- A valve's stem is drawn inward by a turning brass nut. This part ends that stroke and takes the force of a hand that keeps turning.
- Datum: the nut's inner ledge, which faces outward. The stem's flat end is level with it when the stroke must end.
- Nut: thread 12.75 mm at its root below the ledge; a smooth 15 mm bore above it, 11 mm long.
- Stem: 12.7 mm thread, with a left-hand M5 tapped hole in its end, for a button head screw with a 9.5 mm head, set with thread lock. It travels 18.2 mm outward from the ledge, and the part goes with it, through a 16 mm hole beyond the nut.
- Load: at most 1.5 kN along the axis, at 2 N m by hand.
- The part goes on after the nut, from outside.
- Air side, greased, up to 60 °C.
- 500 a year.

The part must be wider than the thread and narrower than the bore above it, so it is a plain disc of 14.5 mm. That leaves 0.25 mm a side in the 15 mm bore and overlaps the ledge by almost 0.9 mm all round.

Inside the 0.2 mm chamfer the contact ring runs from 12.75 to 14.1 mm, or 28 mm². At 1.5 kN the brass sees about 53 MPa, which it bears.

The disc lies flat on the stem's end, so the stroke ends exactly when that end is level with the ledge, with nothing to adjust. A 5.5 mm hole lets an M5 screw hold it from outside. It is 2 mm thick. The screw's head backs it out to 9.5 mm, and the rim beyond bends to about 150 MPa at 1.5 kN, which 304 bears.

It is turned and parted from 304 bar. Both faces are alike, so it can't be fitted the wrong way up.

The part in FreeCAD (millimetres):

```python
"""Drive stop. The nut's ledge is at z = 67, and z points outward."""

import FreeCAD as App
import Part
from FreeCAD import Vector

CLEAR = {3: 3.4, 4: 4.5, 5: 5.5}
BOLT = 5
STEM_TOP = 67
DRIVE_STOP_D = 14.5
DRIVE_STOP_T = 2
EDGE = 0.2

base = Vector(0, 0, STEM_TOP)
piece = Part.makeCylinder(DRIVE_STOP_D / 2, DRIVE_STOP_T, base)
piece = piece.cut(Part.makeCylinder(CLEAR[BOLT] / 2, DRIVE_STOP_T, base))

# Both rims of the bore and of the outside
rims = [e for e in piece.Edges if isinstance(e.Curve, Part.Circle)]
result = piece.makeChamfer(EDGE, rims)
Part.show(result)
```
